- Top half of the body of a toy that drives and flies. It covers board and drives, and closes the outer axle bearings.
- Datum: middle of the four rotors at axle height; x left, y rear, z up. The lower shell meets it at z = 0.
- Hollow posts of the lower shell, for screws from below: (±5.2, −74) and (±13, 38), tops at z 9.6 and 10.6; (±65.5, −55.7) and (±68, 56.1), tops at −0.4.
- Axles along x: 1.95 mm at y −63.5, 1.8 mm at y 63.5. Wheel hubs start at x ±73.6.
- Rotor pods rise through it at (±59, ±63.5): an 11.8 mm cup centred 10 mm inboard and a 7.4 mm tower. Each pod's outboard toe, top at z 7.9, must be held down.
- A coloured canopy has five 1.8 mm pegs: (0, −54), (±12.7, −30), (±13.2, 7).
- Four 3 mm lamps lie along y in the lower shell, facing out, with their bases at (±31, −73.9) and (±28, 72.5), z −2.9. They must be held from behind, between their legs, which are 2.5 mm apart and 0.5 mm thick.
- Propellers sweep above z 35.
- Crashes; dry use. 200,000 a year.

This is a large, thin cover that must survive crashes and weigh little, so it is ABS, injection moulded with a 0.9 mm wall.

The seam lies on the axle line. Each outer bearing is therefore a half-round groove, 2.05 mm in front and 1.95 mm behind, which draws straight out of the mould. Bosses carry the bearings out to x 73.3, 0.3 mm short of the wheel hubs.

Eight 3.6 mm bosses nest 0.6 mm into the lower posts, with 1.35 mm pilots for 1.7 mm screws. Four of them stand close to the axles and hold the split bearings shut. They are cored deeper against sink marks.

Pod openings follow the pods with at least 0.15 mm all round. Pads end 0.1 mm above the toes, so they hold the pods without straining the seam. Ribs under the canopy's window carry its peg sockets.

Behind each lamp a rib reaches down past the seam and stops the lamp from sliding in, with 0.15 mm of play. It is just under 2 mm wide, to fit the 2 mm between the legs, and its narrower tip leads it in as the shells close.

The crown stays under z 30.5, below the blades. Four slots on each face of each beam end are formed by steel that shuts on the core, so they need no slides.

The model, in CadQuery:

```python
"""Upper shell."""

import math
import cadquery as cq

AXLE_Y = 63.5  # axles and rotors, fore and aft of the middle
ROTOR_X = 59
WHEEL_X = 79.3  # middle of the tread
WALL = 0.9
DRAFT = 1.0
FRONT, REAR, LEFT, RIGHT = -1, 1, 1, -1
CORNERS = {"front left": (LEFT, FRONT), "front right": (RIGHT, FRONT), "rear left": (LEFT, REAR), "rear right": (RIGHT, REAR)}
SPINE = [
    (-94.5, 0.8, 0.25, 0.7, 0.5, 0.3, 0.45, 0.8, 0.9, 0.8, 0.6),
    (-93.9, 2.9, 0.25, 2.5, 2, 0.3, 1.6, 3.3, 3.7, 3, 0.6),
    (-92, 5.2, 0.25, 4.5, 3.8, 0.3, 2.7, 6.6, 7.4, 5.2, 0.6),
    (-88, 8, 0.25, 6.8, 6, 0.3, 3.7, 10.8, 12, 7.2, 0.6),
    (-80, 12.3, 0.25, 10.2, 8.5, 0.3, 5.3, 15.8, 17.4, 8.8, 0.6),
    (-68, 17.5, 0.25, 15, 11, 0.3, 8, 20.3, 22.3, 9.5, 0.65),
    (-54, 22, 0.25, 19.3, 12.5, 0.3, 10.5, 23.8, 26.3, 9.3, 0.72),
    (-38, 23.5, 0.4, 21.3, 13, 0.2, 11.8, 26.5, 29.3, 8.9, 0.78),
    (-18, 22, 0.9, 19.8, 13, 0.1, 11.8, 27.3, 30.5, 8.8, 0.8),
    (2, 20.6, 0.95, 18.6, 13.5, 0.08, 11, 26.3, 29.3, 8.5, 0.78),
    (20, 19.6, 0.95, 18, 14, 0.08, 10, 24.3, 27, 7.6, 0.7),
    (38, 19, 0.7, 17.6, 13.8, 0.1, 9.3, 21.6, 23.8, 7.8, 0.72),
    (54, 18, 0.25, 16, 11.8, 0.25, 8.5, 18, 19.8, 9, 0.8),
    (68, 15, 0.25, 13, 9, 0.3, 7.5, 14.2, 15.5, 9.2, 0.7),
    (79, 11.3, 0.25, 9.8, 6.8, 0.3, 6, 10.8, 11.8, 7.6, 0.6),
    (85, 7.3, 0.25, 6.4, 4.2, 0.3, 4, 6.7, 7.4, 5.2, 0.6),
    (87.4, 3.6, 0.25, 3.1, 2.1, 0.3, 2, 3.3, 3.7, 2.8, 0.6),
    (88, 0.8, 0.25, 0.7, 0.5, 0.3, 0.45, 0.8, 0.9, 0.7, 0.6),
]
BEAMS = {
    FRONT: [
        (0, 19.5, -2, 16.5, -15, -29, 10, -31, 8.8, 0.2, 0.1),
        (14, 18.3, -2, 16, -15, -28, 10, -30, 8.8, 0.23, 0.3),
        (23, 17.1, -2, 14.2, -13, -21.5, 8.5, -23, 8.7, 0.29, 0.4),
        (33, 15.5, -1.5, 12.4, -9.5, -15.3, 6.5, -16.1, 8.5, 0.45, 0.4),
        (44, 13.9, -0.5, 11.4, -7.5, -13, 5.3, -13.6, 8, 0.68, 0.2),
        (56, 12.8, 0, 11.2, -7, -12.6, 5, -13.2, 7.5, 0.7, 0),
        (68.5, 11.8, 0, 10.8, -6.5, -12.4, 5, -13, 7, 0.7, 0),
    ],
    REAR: [
        (0, 16, 3, 11.8, -8, -14.5, 5.5, -15.2, 8.6, 0.5, 0),
        (16, 15.4, 3, 11.7, -7.5, -13.8, 5.5, -14.5, 8.4, 0.5, 0),
        (30, 14.2, 2.5, 11.5, -6.5, -11.8, 5.3, -12.4, 7.8, 0.5, 0),
        (50, 12.6, 1.5, 11.2, -6, -11.2, 5, -11.7, 7, 0.5, 0),
        (71, 11.2, 1, 10.8, -5.5, -10.6, 5, -11.1, 6.4, 0.5, 0),
    ],
}
BEAM_END = [(4, 0), (2.6, 0), (1.6, 0), (0.8, 0.2), (0.2, 0.8), (0, 1.6)]  # rounded end: back from the tip, inward
SKIRT = 1.5  # each beam's loft runs this far past the seam before it is trimmed
BLEND_R = 7  # between the spine and the beams
VENTS, VENT_W, VENT_PITCH = 4, 1.6, 3.6
VENT_ROW = (48, 7.8, 4, 30)  # first slot's inner end x and u, sill, slant
VENT_STEP = 0.4  # each slot starts this much nearer the axle
DECK = [(11.3, 47), (10, 58), (6.5, 71)]  # edge of the louvred rear deck
LOUVRES, LOUVRE_Y, LOUVRE_PITCH, LOUVRE_W, LOUVRE_SLANT, DECK_H, DECK_RIB = 7, 50.8, 2.9, 1.6, 14, 0.5, 1.1
CREASE, CREASE_W, CREASE_H = [(16, -80), (25, -77.3), (34, -73.6), (43, -69.8)], 0.7, 0.3
SILL_LINE = [(0, -68), (6.6, -63.9), (16, -35), (17.1, -20), (16.3, 13.5)]  # lower edge of the canopy
ROOF_LINE = [(0, -38.5), (4.6, -35.4), (9.5, -15), (10, 13.5)]  # its upper edge
POD_GAP = 0.15
PEG_D, PEG_L = 2, 2.7
CANOPY_PEGS = [(0, -54, 19), (12.7, -30, 14.5), (-12.7, -30, 14.5), (13.2, 7, 14.5), (-13.2, 7, 14.5)]  # x, y, seat
AXLE_BOSS_D, AXLE_BOSS_X = 6, 73.3
LAMPS = {FRONT: (31, 10.4), REAR: (28, 9)}  # x, and u of the lamp's base
LAMP_Z = -2.9
PILOT_D = 1.35
PILOT_L = 4.9
BOSS_D = 3.6
SPINE_SCREWS, END_SCREWS = [(5.2, -74, 9), (13, 38, 10)], [(65.5, -55.7, -1), (68, 56.1, -1)]  # the latter hold the axles' split bearings shut
SHELL_SCREWS = [(s * x, y, z) for x, y, z in SPINE_SCREWS + END_SCREWS for s in (LEFT, RIGHT)]
END_CORE_Z = 6.8  # the end screws' bosses are cored on to here, against sink marks
SHAFT_D = 1.95
REAR_AXLE_D = 1.8
POD_Z = 6.3
CUP_X = -10
CUP_D = 11.8
TOWER_D = 7.4
TOE_X, TOE_Y, TOE_TOP = (7.15, 8.2), (3.7, 5.3), 7.9  # the shells hold the pod's outboard toe here
ABOVE = cq.Workplane("XY").box(400, 400, 100, centered=(True, True, False)).val()  # all the room above the seam


def lean(height, draft=DRAFT):
    return abs(height) * math.tan(math.radians(draft))


def post(at, d, z0, z1, draft=DRAFT):
    """A round post or hole, d across at z0, that grows by its draft toward z1."""
    base, way = cq.Vector(at[0], at[1], z0), cq.Vector(0, 0, 1 if z1 > z0 else -1)
    if not draft:
        return cq.Solid.makeCylinder(d / 2, abs(z1 - z0), base, way)
    return cq.Solid.makeCone(d / 2, d / 2 + lean(z1 - z0, draft), abs(z1 - z0), base, way)


def block(xs, ys, z0, z1, draft=DRAFT):
    """A block or pocket, xs by ys at z0, that grows by its draft toward z1."""
    (x0, x1), (y0, y1) = sorted(xs), sorted(ys)
    rims = []
    for z, g in ((z0, 0), (z1, lean(z1 - z0, draft))):
        corners = [(x0 - g, y0 - g, z), (x1 + g, y0 - g, z), (x1 + g, y1 + g, z), (x0 - g, y1 + g, z)]
        rims.append(cq.Wire.makePolygon([cq.Vector(*p) for p in corners], close=True))
    return cq.Solid.makeLoft(rims, True)


def rod(d, start, end):
    way = cq.Vector(*end) - cq.Vector(*start)
    return cq.Solid.makeCylinder(d / 2, way.Length, cq.Vector(*start), way)


def about(middle, size):
    return middle - size / 2, middle + size / 2


def pilot(at, z):
    """A screw's pilot hole that starts at z, with a lead-in."""
    return post(at, PILOT_D, z, z + PILOT_L, 0).fuse(post(at, PILOT_D, z + 0.3, z, 35))


def even(rows, count, measure):
    """Rows at even steps, on curves that pass through the given ones and never overshoot them."""
    steps = [math.hypot(*(b[i] - a[i] for i in measure)) for a, b in zip(rows, rows[1:])]
    rates = [[(v - u) / h for u, v in zip(a, b)] for a, b, h in zip(rows, rows[1:], steps)]
    slopes = [rates[0], *([2 * p * q / (p + q) if p * q > 0 else 0 for p, q in zip(a, b)] for a, b in zip(rates, rates[1:])), rates[-1]]
    out = []
    for i in range(count):
        s, k = i * sum(steps) / (count - 1), 0
        while k < len(steps) - 1 and s > steps[k]:
            s, k = s - steps[k], k + 1
        t, h = s / steps[k], steps[k]
        weights = (1 + 2 * t) * (1 - t) ** 2, t * t * (3 - 2 * t), t * (1 - t) ** 2 * h, t * t * (t - 1) * h
        out.append([sum(w * v for w, v in zip(weights, column)) for column in zip(rows[k], rows[k + 1], slopes[k], slopes[k + 1])])
    return out


def between(a, b, share):
    return tuple(u + (v - u) * share for u, v in zip(a, b))


def spine_section(row, inside):
    """Control points across the spine: sill, hollow flank, shoulder and canopy."""
    y, w, hollow, sx, sz, soft, cx, cz, crown, *_ = row
    soft, draft = max(soft, 0.15 * inside), 0.012 * sz
    flank, shoulder, canopy = (w - (w - sx) * hollow, 0.5 * sz), (sx, sz), (cx, cz)
    half = [(w + draft, -0.25 * sz), (w, 0), (w - draft, 0.2 * sz), flank, between(shoulder, flank, 1.4 * soft)]
    half += [between(shoulder, canopy, 0.8 * soft), between(canopy, shoulder, 0.3), (0.55 * cx, crown - 0.12 * (crown - cz))]
    points = [*half, (0, crown), *((-x, z) for x, z in half[::-1])]
    return [cq.Vector(x, y, z) for x, z in points]


def beam_section(row, end, inside):
    """Control points across a beam: round on its outward side, flat on top, chamfered on its inward side. The creases soften toward the spine."""
    x, edge, cu, crown, flat, su, sz, inner, _, crease, step = row
    step, root = step * (not inside), 1 / (1 + (x / 31) ** 8)

    def on_round(share, sunk=0):
        turn = share * math.pi / 2
        return cu + (edge - cu - sunk * share / crease) * math.cos(turn) ** 0.95 - 0.15 * math.sin(2 * turn), (crown - sunk) * math.sin(turn)

    gap, soft = 0.045 + 0.025 * root, 0.22 if inside else 0.12 + 0.15 * root
    points = [(edge + 0.1, -SKIRT), (edge, 0), *(on_round((crease - gap) * k / 3, step * k / 3) for k in (1, 2, 3)), on_round(crease, step)]
    # The last of these lies at the top, where the cosine may round to just above nought
    points += [on_round(crease + gap + (1 - crease - gap) * k / 3) for k in range(3)] + [(cu, crown)]
    top, shoulder, foot = (flat, crown - 0.15), (su, sz), (inner, 0)
    points += [between(top, points[-1], soft), top, between(top, shoulder, soft), between(shoulder, top, soft), shoulder]
    points += [between(shoulder, foot, 1.5 * soft), foot, between(foot, shoulder, -SKIRT / sz)]
    return [cq.Vector(x, end * (AXLE_Y + u), z) for u, z in points]


def inset(net, wall):
    """Every control point moved inward by wall, square to the surface."""
    normals = []
    for i, row in enumerate(net):
        before, after = net[max(i - 1, 0)], net[min(i + 1, len(net) - 1)]
        legs = [(b - a).normalized() for a, b in zip(row, row[1:])]
        across = [(a + b) * 0.5 for a, b in zip([legs[0], *legs], [*legs, legs[-1]])]
        normals.append([way.cross(b - a).normalized() * (1 / way.Length) for way, a, b in zip(across, before, after)])
    i, j = len(net) // 2, len(net[0]) // 2
    wall *= -1 if normals[i][j].z * net[i][j].z > 0 else 1
    return [[p + n * wall for p, n in zip(*pair)] for pair in zip(net, normals)]


def control_curve(row):
    """The cubic B-spline with these control points and even knots, drawn through its points at the knots."""
    spans = len(row) - 3
    knots = [0] * 3 + list(range(spans + 1)) + [spans] * 3
    points = []
    for k in range(spans):
        near = row[k : k + 4]
        for r in (1, 2, 3):
            near = [a + (b - a) * ((k - knots[j + k]) / (knots[j + k + 4 - r] - knots[j + k])) for j, (a, b) in enumerate(zip(near, near[1:]), r)]
        points.append(near[0])
    points.append(row[-1])
    tangents = [(row[1] - row[0]) * 3, (row[-1] - row[-2]) * 3]
    return cq.Edge.makeSpline(points, tangents=tangents, parameters=[float(k) for k in range(spans + 1)], scale=False)


def lofted(net, axis, end_draft=0):
    """The solid through a net of control points, closed by flat ends across the axis."""
    wires = []
    for i, row in enumerate(net):
        if i in (0, len(net) - 1):
            level = sum(p.dot(axis) for p in row) / len(row)
            row = [p + axis * (level - p.dot(axis)) for p in row]
        row = [p - cq.Vector(p.x * p.z * end_draft, 0, 0) for p in row]
        wires.append(cq.Wire.assembleEdges([control_curve(row), cq.Edge.makeLine(row[-1], row[0])]))
    return cq.Solid.makeLoft(wires)


def spine(wall=0):
    net = [spine_section(row, wall > 0) for row in even(SPINE, 56, (0, 1, 1, 1, 8, 8))]
    return lofted(inset(net, wall) if wall else net, cq.Vector(0, 1, 0))


def beam(end, wall=0):
    *half, last = [beam_section(row, end, wall > 0) for row in even(BEAMS[end], 12, (0,))]
    axle = cq.Vector(last[0].x, end * AXLE_Y, 0)
    for back, inward in [(wall, 0)] if wall else BEAM_END:
        half.append([axle + (p - axle) * (1 - (inward - 0.06 * back) / 12) - cq.Vector(back, 0, 0) for p in last])
    net = [[cq.Vector(-p.x, p.y, p.z) for p in row] for row in half[:0:-1]] + half
    return lofted(inset(net, wall) if wall else net, cq.Vector(1, 0, 0), lean(1, 1.5) / axle.x)


def hull(wall=0):
    """The body above the seam as one solid; with a wall, the room inside it."""
    body = cq.Workplane(obj=spine(wall).fuse(beam(FRONT, wall), beam(REAR, wall)).clean()).intersect(ABOVE)

    def at_blend(edge):
        middle = edge.positionAt(0.5)
        return abs(middle.z) > 1 and 3 < abs(middle.x) < 40

    return body.edges().filter(at_blend).fillet(BLEND_R)


def pods():
    """Room for the four rotor pods."""
    width = TOWER_D + 2 * POD_GAP
    tower = cq.Workplane("XY", origin=(CUP_X / 2, 0, POD_Z)).slot2D(width - CUP_X, width).extrude(10)
    pod = (
        cq.Workplane("XY", origin=(CUP_X, 0, POD_Z))
        .circle(CUP_D / 2 + POD_GAP)
        .extrude(10)
        .union(tower)
        .edges("|Z")
        .edges("<X")
        .fillet(2 - POD_GAP)
    )
    return [pod.val().moved(cq.Location(cq.Vector(s * ROTOR_X, end * AXLE_Y, 0), cq.Vector(0, 0, 1), 90 - 90 * s)) for s, end in CORNERS.values()]


def vents():
    """Four slanting slots on each face of each beam end."""
    x, u, sill, slant = VENT_ROW
    width = VENT_W + 2 * lean(13 - sill)
    slot = (
        cq.Workplane("XY", origin=(6, 0, 13))
        .slot2D(12 + width, width)
        .extrude(-(13 - sill), taper=DRAFT)
        .faces("<Z")
        .edges()
        .fillet(0.6)
        .val()
    )
    places = [(s, end, face, k) for s, end in CORNERS.values() for face in (1, -1) for k in range(VENTS)]
    return [
        slot.moved(cq.Location(cq.Vector(s * (x + k * VENT_PITCH), end * AXLE_Y + face * (u - k * VENT_STEP), 0), cq.Vector(0, 0, 1), face * (90 - s * slant)))
        for s, end, face, k in places
    ]


def axle_bosses():
    bosses = []
    for s, end in CORNERS.values():
        length = AXLE_BOSS_X - BEAMS[end][-1][0] + WALL / 2
        bosses.append(cq.Solid.makeCone(AXLE_BOSS_D / 2 - 0.4, AXLE_BOSS_D / 2 + 0.4, length, cq.Vector(s * AXLE_BOSS_X, end * AXLE_Y, 0), cq.Vector(-s, 0, 0)))
    return cq.Workplane(obj=bosses[0].fuse(*bosses[1:])).intersect(ABOVE)


def axle_bores():
    """Half of each bearing lies in each shell."""
    bores = {FRONT: SHAFT_D + 0.1, REAR: REAR_AXLE_D + 0.15}
    return [rod(bores[end], (s * (ROTOR_X + 6), end * AXLE_Y, 0), (s * (AXLE_BOSS_X + 0.5), end * AXLE_Y, 0)) for s, end in CORNERS.values()]


def canopy_outline():
    """Windscreen and side windows: a horseshoe round the roof."""
    edges = []
    for line in (SILL_LINE, ROOF_LINE):
        way = cq.Vector(1, 0, 0)
        for start, stop in zip(line, line[1:]):
            edges.append(cq.Edge.makeTangentArc(cq.Vector(*start, 0), way, cq.Vector(*stop, 0)))
            way = edges[-1].tangentAt(1)
    edges.append(cq.Edge.makeLine(cq.Vector(*SILL_LINE[-1], 0), cq.Vector(*ROOF_LINE[-1], 0)))
    return cq.Wire.assembleEdges([*edges, *(edge.mirror("YZ") for edge in edges)])


def canopy_window():
    """The opening, down to the seats of the canopy's pegs."""
    (_, front_y, front_z), (_, _, side_z) = CANOPY_PEGS[:2]
    window = cq.Solid.extrudeLinear(cq.Face.makeFromWires(canopy_outline()), cq.Vector(0, 0, 25))
    return (
        cq.Workplane(obj=window)
        .edges("|Z")
        .edges(">Y")
        .fillet(1.8)
        .translate((0, 0, side_z))
        .cut(block((-3, 3), (front_y - 20, front_y + 20), 0, front_z, 0))
    )


def rear_deck():
    """A raised plate with two banks of louvres beside a middle rib."""
    plate = cq.Workplane("XY", origin=(0, 0, 8)).polyline([*DECK, *((-x, y) for x, y in DECK[::-1])]).close().extrude(20).edges("|Z").fillet(2)
    bank = (
        cq.Workplane("XY", origin=(0, 0, 8))
        .polyline([(DECK_RIB, DECK[0][1]), *((x - DECK_RIB, y) for x, y in DECK), (DECK_RIB, DECK[-1][1])])
        .close()
        .extrude(20)
    )
    for k in range(LOUVRES):
        slat = cq.Workplane("XY").box(30, LOUVRE_W, 60).rotate((0, 0, 0), (0, 0, 1), -LOUVRE_SLANT).translate((0, LOUVRE_Y + k * LOUVRE_PITCH, 0))
        louvre = bank.intersect(slat)
        plate = plate.cut(louvre).cut(louvre.mirror("YZ"))
    return plate.intersect(spine(-DECK_H))


def wing_creases():
    ahead, behind = ([(x, y + off) for x, y in CREASE] for off in about(0, CREASE_W))
    crease = (
        cq.Workplane("XY", origin=(0, 0, 2))
        .moveTo(*ahead[0])
        .spline(ahead[1:], includeCurrent=True)
        .lineTo(*behind[-1])
        .spline(behind[-2::-1], includeCurrent=True)
        .close()
        .extrude(15)
    )
    return crease.union(crease.mirror("YZ")).intersect(beam(FRONT, -CREASE_H))


def upper_outside():
    return hull().union(rear_deck()).union(wing_creases()).union(axle_bosses())


def upper_fittings():
    """Screw bosses, pads over the pods' toes, ribs behind the lamps, and ribs across the window with the sockets of the canopy's pegs"""
    parts = [post(at, BOSS_D, at[2], 30) for at in SHELL_SCREWS]
    parts += [block((s * x, s * WHEEL_X), about(y, 1.6), 0.3, 16, 0.6) for x, y, _ in END_SCREWS for s in (LEFT, RIGHT)]
    for s, end in CORNERS.values():
        parts += [block((s * (ROTOR_X + TOE_X[0]), s * WHEEL_X), [end * AXLE_Y + side * y for y in TOE_Y], TOE_TOP + 0.1, 16) for side in (1, -1)]
        x, u = LAMPS[end]
        # The pointed tip stands between the lamp's legs
        for width, back, out, zs, draft in ((1.6, 2.2, -0.35, (LAMP_Z - 1.2, LAMP_Z - 0.3), 10), (1.96, 2.4, -0.15, (LAMP_Z - 0.3, 16), 0.6), (0.9, 1, 8, (0.3, 16), 0.6)):
            parts.append(block(about(s * x, width), (end * (AXLE_Y + u - back), end * (AXLE_Y + u + out)), *zs, draft))
    for x, y, z in CANOPY_PEGS:
        span = ((x * (0.38 if y < 0 else 0.62), x * 1.8), about(y, 0.9)) if x else (about(0, 0.9), (y - 18, y + 19))
        parts += [block(*span, z - PEG_L + 0.5, 32, 0.5), post((x, y), PEG_D + 2, z - PEG_L, z)]
    return parts[0].fuse(*parts[1:]).clean()


def upper_openings():
    sockets = [post((x, y), PEG_D, z - PEG_L - 1, z, 0).fuse(post((x, y), PEG_D, z - 0.3, z, 45)) for x, y, z in CANOPY_PEGS]
    return [*vents(), *pods(), canopy_window().val().fuse(*sockets)]


def upper_holes():
    cores = [post(at, PILOT_D - 0.2, END_CORE_Z, 0, 0.6) for at in SHELL_SCREWS[-4:]]
    return [*axle_bores(), *(pilot(at, at[2]) for at in SHELL_SCREWS), *cores]


fittings = upper_fittings()
room = hull(WALL).cut(cq.Workplane(obj=fittings))
shell = upper_outside().cut(room).union(cq.Workplane(obj=fittings.cut(ABOVE))).val()
shell = shell.cut(*upper_openings()).clean()
shell = shell.cut(*upper_holes()).clean()

result = cq.Workplane(obj=shell)
```
